Top shell of a two-handed controller for small children. x is from the centre, y forward from the line of the sticks, z from the middle of the 2 mm frame on which it sits. Millimetres.

- Sticks at (±29, 0), 14.7 across, pivots at z 4.05. Stubs 2.6 across reach 11.6 from each stick's centre, along x on the left stick and along y on the right. The frame holds their lower halves. Tilt must end at 11.5 degrees.
- Keys, 8 across, at (0, −4.6) and (±13.6, −15.9), with flanges 10.2 across whose tops rest at z 7.45.
- Lamp below (0, 17.5).
- Five panels on the frame show through: one on each grip, one beside each stick, and an oblong 3.7 × 13.5 at (0, −24).
- The back's screw wells open at z −1 at (±32.5, −45) and (±13.5, 20.5), through 5.1 holes in the frame. Their mouths are 5 across and 1 deep. They take 2.3 × 8 thread-forming screws, whose heads seat at z −3.5.

Falls of 0.85 m; 100,000 a year.

The deck is at z 9 and 1.5 mm thick, so its underside at about 7.5 keeps the key flanges in. The keys pass through 8.4 mm holes.

Each stick stands in a dome that rises to z 15. The dome's 19.6 mm hole is the stop: the stick's side meets its edge at 11.5 degrees. Short forks under the dome close over the stubs from above, so the sticks are caught with no parts of their own.

Four 4.8 mm bosses run down through the frame to z −2 and nest 1 mm in the back's wells. Screws from behind then clamp all three layers, and none shows on top.

The panels come up through windows that clear them by 0.2 mm all round. Three curved slots, 1.4 mm wide, let the lamp shine out. The grips are rounded cushions for small hands.

Bosses, forks and windows all lie along the mould's opening, so this is a plain two-part ABS moulding.

CAD program (FreeCAD, mm):

```python
"""Handset top."""

import math
import FreeCAD as App
import Part
from FreeCAD import Vector

WALL = 1.5
DRAFT = 1  # outer walls
RIB_DRAFT = 0.6  # bosses, ribs and bores
PILOT_D = 1.9
BOSS_D = 4.8
NEST = 1
RIM_Z = 1
HAND_GRIP = [(50.5, -6.5), (55, -15.5), (57.8, -28), (57.8, -41), (55.4, -51), (51, -60), (44, -60.2), (32.8, -56), (27.3, -49), (25, -38.5),
             (23.6, -29.5), (20.5, -20), (23, -6), (36, 2)]
HAND_GRIP_CENTRE, HAND_GRIP_HALF = (40, -29), (17, 30)
HAND_BODY = [(14, 26), (33, 21), (34, -10), (18.5, -22), (9, -27.6)]
HAND_TONGUE = [(9.8, -16), (9.3, -31.5), (6, -35.4), (2, -36.4)]
HAND_PAD = [(40.2, 14), (39.8, 19.2), (33.5, 23.6), (26.8, 25.6), (19.6, 26.2), (13.5, 16.5), (13.5, 10), (18, 6), (30, 6)]
HAND_MAST = [(9.4, 20), (9.2, 26.5), (6.6, 33)]
HAND_MAST_RIB = [(6, 23), (4.9, 32.6)]
HAND_SHIELD = [(6, 6), (9.5, 9), (9.5, 16), (12, 24)]
HAND_SPINE = [(4, -34), (6.3, -31), (6.3, 10)]
HAND_BROW = [(0.5, -12.4), (15, -5.5), (15, 8)]
HAND_DECK, HAND_DISC, HAND_DOME = 9, (33.2, 18.2, 9.6), [(13.6, 1), (13.4, 10), (12.3, 13.4), (11, 15), (0, 15)]
PAD_PANEL = [(32.6, 20.1), (32.6, 21.4), (20.8, 23.7), (15.8, 16), (15.8, 13.6), (17.2, 12.8), (21, 16.3), (27, 19.2)]  # blunt tip
PAD_TOP = 11
PAD_RING_R = 16.2
GRIP_PANEL = [(48.2, -12.5), (46.6, -26.5), (44.6, -29.5), (47, -42), (49.9, -53.6), (46.4, -54.7), (44.5, -48.5), (38.4, -46.5), (38, -43),
              (41.7, -39), (41, -36), (29.4, -30), (29.6, -23), (32.8, -19), (38, -18.4), (43.5, -16)]
OBLONG_Y, OBLONG = -24, (13.5, 3.7)
DIMPLES = [(39.7, 12.4, 3), (45, 7.8, 3.3), (46.4, -0.4, 5), (44.3, -8, 3.5), (39.3, -12.7, 3)]
SLASH_AT, SLASH_PITCH, SLASH, SLASH_ANGLE = (52.3, -29.5), 6.8, (7, 1.8), 55
LAMP_SLOTS, LAMP_DOT = [(22.3, 8), (17.5, 5.4), (12.6, 2.6)], (0, 8.6, 1.8)  # y, half length; the dot under them
STICK_X = 29
STICK_PIVOT = 4.05
STICK_HOLE = 19.6
STUB_D = 2.6
STUB_END = 11.6
KEYS = [(0, -4.6), (-13.6, -15.9), (13.6, -15.9)]
KEY_HOLE = 8.4
KEY_DISH = 10.8
HAND_SCREWS = [(32.5, -45), (-32.5, -45), (13.5, 20.5), (-13.5, 20.5)]


def both(points):
    """The corners and their mirror images across x = 0."""
    return [*points, *((-p[0], *p[1:]) for p in reversed(points) if p[0])]


def pair(shape):
    return [shape, shape.mirror(Vector(0, 0, 0), Vector(1, 0, 0))]


def oblong(x0, x1, y0, y1):
    return [(x0, y0), (x1, y0), (x1, y1), (x0, y1)]


def grown(outline, by):
    """The outline with every side moved outward."""
    corners = [Vector(p[0], p[1], 0) for p in outline]
    sides = list(zip(corners, corners[1:] + corners[:1]))
    turn = math.copysign(1, sum(a.cross(b).z for a, b in sides))
    normals = [(b - a).normalize().cross(Vector(0, 0, turn)) for a, b in sides]
    moved = [p + (m + n) * (by / (1 + m.dot(n))) for p, m, n in zip(corners, normals[-1:] + normals, normals)]
    return [(p.x, p.y) for p in moved]


def polygon(corners):
    """A flat face through (x, y, z) corners."""
    points = [Vector(*p) for p in corners]
    return Part.Face(Part.makePolygon(points + points[:1]))


def prism(outline, root, tip, draft=RIB_DRAFT):
    """A drafted extrusion along z: the outline at the tip, wider at the root."""
    low = [(*p, root) for p in grown(outline, abs(tip - root) * math.tan(math.radians(draft)))]
    high = [(*p, tip) for p in outline]
    sides = [(low[k - 1], low[k], high[k], high[k - 1]) for k in range(len(low))]
    return Part.Solid(Part.Shell([polygon(corners) for corners in (low, high, *sides)]))


def turned(profile):
    """A solid of revolution about z from (radius, z) corners."""
    solid = polygon([(r, 0, z) for r, z in profile]).revolve(Vector(0, 0, 0), Vector(0, 0, 1), 360)
    if solid.Volume < 0:
        solid.reverse()
    return solid


def post(at, d, root, tip, draft=RIB_DRAFT):
    """A drafted round post or bore along z: d at the tip, wider at the root."""
    wide = d / 2 + abs(tip - root) * math.tan(math.radians(draft))
    return turned([(0, root), (wide, root), (d / 2, tip), (0, tip)]).translated(Vector(at[0], at[1], 0))


def hole(at, d, mouth, end, lead=0.3, draft=0):
    """A hole along z with a lead-in at its mouth."""
    way, narrow = math.copysign(lead, end - mouth), d / 2 - abs(end - mouth) * math.tan(math.radians(draft))
    return turned([(0, mouth), (d / 2 + lead, mouth), (d / 2, mouth + way), (narrow, end), (0, end)]).translated(Vector(at[0], at[1], 0))


def pilot(at, mouth, end):
    """The cored hole in which a screw forms its thread."""
    return hole(at, PILOT_D, mouth, end, draft=RIB_DRAFT)


def hull_planes(points):
    """(area, normal, highest corner) of the triangles on the convex hull of the points."""
    planes = []
    for i, a in enumerate(points):
        for j in range(i):
            for k in range(j):
                normal = (points[j] - a).cross(points[k] - a)
                area = normal.Length / 2
                if area < 1e-3:
                    continue
                normal.normalize()
                heights = [(p - a).dot(normal) for p in points]
                if min(heights) > -1e-6:
                    normal = normal * -1
                elif max(heights) > 1e-6:
                    continue
                planes.append((area, normal, max((a, points[j], points[k]), key=lambda p: p.z)))
    return planes


def facets(corners, inset=0, rim=0):
    """An armour block: flat faces through the corners, carried down to the parting at z = rim with draft.
    inset moves every face inward, for the hollow, which is open at the parting."""
    pull, lean = Vector(0, 0, 1), math.radians(DRAFT)
    points = [Vector(*p) for p in sorted({*corners, *((x, y, rim) for x, y, _ in corners)})]
    cuts = []
    for _, normal, point in sorted(hull_planes(points), key=lambda f: -round(f[0], 3)):
        if abs(normal.z) < 0.9 * math.sin(lean):
            normal = Vector(normal.x, normal.y, 0).normalize() * math.cos(lean) + pull * math.sin(lean)
        if normal.z > 0 and all(math.degrees(normal.getAngle(other)) > 3.5 for _, other in cuts):
            cuts.append((point, normal))
    bottom = rim - (1 if inset else 0)
    block = Part.makeBox(400, 400, rim + 100 - bottom, Vector(-200, -200, bottom))
    for point, normal in cuts:
        outside = Part.makeBox(1000, 1000, 1000, Vector(-500, -500, 0))
        place = App.Placement(point - normal * inset, App.Rotation(Vector(0, 0, 1), normal))
        block = block.cut(outside.transformed(place.toMatrix()))
    return block.Solids[0]


def fused(first, *others):
    return first.fuse(list(others)).removeSplitter()


def above(shape, z):
    """What lies above z."""
    return shape.cut(Part.makeBox(400, 400, 100, Vector(-200, -200, z - 100)))


def round_block(profile, inset, at=(0, 0)):
    """A turned block that stands on the seam; inset as for facets."""
    ring = grown(both(profile), -inset)[:len(profile)]
    low = -1 if inset else 0
    return turned([(0, low), (ring[0][0], low), *ring[1:-1], (0, ring[-1][1])]).translated(Vector(at[0], at[1], 0))


STICKS = [(-STICK_X, 0, 0), (STICK_X, 0, 90)]  # x, y, turn: the left one rocks fore and aft, the right one sideways


def bevelled(outline, top, bevel, inset=0):
    """A flat block on the rim, with a bevel round its top."""
    corners = [(*p, top - bevel) for p in outline] + [(round(x, 3), round(y, 3), top) for x, y in grown(outline, -bevel)]
    return facets(corners, inset, rim=RIM_Z)


def grip_outline(across=1, along=1, z=0):
    cx, cy = HAND_GRIP_CENTRE
    points = [Vector(cx + (x - cx) * across, cy + (y - cy) * along, z) for x, y in HAND_GRIP]
    curve = Part.BSplineCurve()
    curve.interpolate(Points=points, PeriodicFlag=True, Parameters=[float(k) for k in range(len(points) + 1)])
    return Part.Wire([curve.toShape()])


def hand_grip(top, inset=0):
    """The right-hand grip: a cushion lofted through shrinking copies of its outline."""
    sections = []
    for angle in range(0, 81, 10):
        rise, full = math.sin(math.radians(angle)), math.cos(math.radians(angle)) ** 0.65
        across, along = ((1 - inset / half) * (full - 0.02 * rise) for half in HAND_GRIP_HALF)
        sections.append(grip_outline(across, along, RIM_Z - 0.5 + (top - inset - RIM_Z + 0.5) * rise))
    return above(Part.makeLoft(sections, True, False, False, 8), RIM_Z - (0.3 if inset else 0))


def handset_body(inset=0):
    """The top shell's outside, or its hollow with an inset."""
    disc_x, disc_r, disc_top = HAND_DISC
    disc = round_block([(disc_r, 0), (disc_r - 0.2, disc_top - 3), (disc_r - 2, disc_top), (0, disc_top)], inset, (disc_x, 0))
    pad = bevelled(HAND_PAD, PAD_TOP, 1.2, inset).cut(post((STICK_X, 0), 2 * (PAD_RING_R + inset), 14, HAND_DECK - 1.6))
    sides = [above(disc, RIM_Z - (0.6 if inset else 0)), pad, hand_grip(8.6, inset)]
    blocks = [bevelled(both(HAND_BODY), HAND_DECK, 1.8, inset), bevelled(both(HAND_TONGUE), 8.2, 1.5, inset), bevelled(both(HAND_MAST), 6, 2.5, inset)]
    sides.append(above(round_block(HAND_DOME, inset, (STICK_X, 0)), 3))
    if not inset:
        blocks += [bevelled(both(outline), HAND_DECK + rise, 0.8) for outline, rise in ((HAND_SHIELD, 1.3), (HAND_SPINE, 0.9), (HAND_BROW, 0.5))]
        blocks.append(bevelled(both(HAND_MAST_RIB), 6.8, 0.5))
    return fused(*blocks, *(half for block in sides for half in pair(block)))


def slot_wire(length, width, z):
    x, r = (length - width) / 2, width / 2
    return Part.Wire([
        Part.LineSegment(Vector(-x, -r, z), Vector(x, -r, z)).toShape(),
        Part.Arc(Vector(x, -r, z), Vector(x + r, 0, z), Vector(x, r, z)).toShape(),
        Part.LineSegment(Vector(x, r, z), Vector(-x, r, z)).toShape(),
        Part.Arc(Vector(-x, r, z), Vector(-x - r, 0, z), Vector(-x, -r, z)).toShape(),
    ])


def slot_prism(at, size, angle, root, tip):
    """A drafted slot along z: its full size at the root, narrower at the tip."""
    less = 2 * abs(tip - root) * math.tan(math.radians(RIB_DRAFT))
    slot = Part.makeLoft([slot_wire(size[0], size[1], root), slot_wire(size[0] - less, size[1] - less, tip)], True, True)
    return slot.rotated(Vector(0, 0, 0), Vector(0, 0, 1), angle).translated(Vector(at[0], at[1], 0))


def arc_slot(y, half, width, z, height):
    """A slot along an arc that peaks at (0, y)."""
    x, sag, r = half - width / 2, half / 6, width / 2
    radius = (x * x + sag * sag) / (2 * sag)
    angle = math.asin(x / radius)

    def on_arc(distance, turn):
        return Vector(distance * math.sin(turn), y - radius + distance * math.cos(turn), z)

    def cap(side):
        return on_arc(radius, side * angle) + Vector(side * math.cos(angle), -math.sin(angle), 0) * r

    outer, inner = radius + r, radius - r
    wire = Part.Wire([
        Part.Arc(on_arc(outer, -angle), on_arc(outer, 0), on_arc(outer, angle)).toShape(),
        Part.Arc(on_arc(outer, angle), cap(1), on_arc(inner, angle)).toShape(),
        Part.Arc(on_arc(inner, angle), on_arc(inner, 0), on_arc(inner, -angle)).toShape(),
        Part.Arc(on_arc(inner, -angle), cap(-1), on_arc(outer, -angle)).toShape(),
    ])
    return Part.Face(wire).extrude(Vector(0, 0, height))


def panel_windows(grow=0):
    """Where the grey frame shows through the top shell."""
    oblong_size = [size + 2 * grow + 0.2 for size in OBLONG]
    return [*pair(prism(grown(GRIP_PANEL, grow), RIM_Z, 12)), *pair(prism(grown(PAD_PANEL, grow), RIM_Z, 12)), slot_prism((0, OBLONG_Y), oblong_size, 90, RIM_Z, 12)]


def stub_bearings(root, tip, reach, dome):
    """Forks for the sticks' stubs, within the dome: half in the frame, half in the top shell."""
    fork = prism(oblong(reach, STUB_END + 0.6, -3, 3), root, tip)
    fork = fork.cut(Part.makeCylinder(STUB_D / 2 + 0.12, 20, Vector(0, 0, STICK_PIVOT), Vector(1, 0, 0))).common(dome)
    return [fork.rotated(Vector(0, 0, 0), Vector(0, 0, 1), turn + end).translated(Vector(x, y, 0)) for x, y, turn in STICKS for end in (0, 180)]


def make_handset_top():
    boss_end = -RIM_Z - NEST
    hollow = handset_body(WALL).cut([post(at, BOSS_D, 12, 0) for at in HAND_SCREWS])
    top = handset_body().cut(hollow).removeSplitter()
    top = fused(top, *(post(at, BOSS_D - 0.05, RIM_Z + 1, boss_end) for at in HAND_SCREWS))
    dome = round_block(HAND_DOME, WALL / 3)
    top = fused(top, *stub_bearings(HAND_DOME[-1][1], STICK_PIVOT + 0.05, STICK_HOLE / 2 + 0.3, dome))
    top = top.cut([pilot(at, boss_end, 6) for at in HAND_SCREWS]).removeSplitter()
    top = top.cut(panel_windows(0.1)).removeSplitter()
    top = top.cut([post(at, STICK_HOLE, 11, 16, 0) for at in STICKS] + [hole(at, KEY_HOLE, HAND_DECK - WALL - 0.1, 12, 0.4) for at in KEYS]).removeSplitter()
    top = top.cut([post(KEYS[0], KEY_DISH - 1.2, HAND_DECK + 1.5, HAND_DECK + 0.2, 40), post(LAMP_DOT, LAMP_DOT[2], 12, HAND_DECK + 0.8)]).removeSplitter()
    # the lamp shines through three curved slots
    top = top.cut([arc_slot(y, half, 1.4, 7, 5) for y, half in LAMP_SLOTS]).removeSplitter()
    top = top.cut([post(at, at[2], 12, HAND_DISC[2] - 0.5) for at in both(DIMPLES)]).removeSplitter()
    top = fused(top, *(post(at, at[2] - 1.6, HAND_DISC[2] - 0.6, HAND_DISC[2] - 0.15, 45) for at in both(DIMPLES)))  # a rivet head in each
    core = hand_grip(8.6, 0.45)
    for k in range(3):
        slash = slot_prism((SLASH_AT[0], SLASH_AT[1] - k * SLASH_PITCH), SLASH, SLASH_ANGLE, 12, 2).cut(core)
        top = top.cut(pair(slash)).removeSplitter()
    return top


result = make_handset_top()
Part.show(result)
```
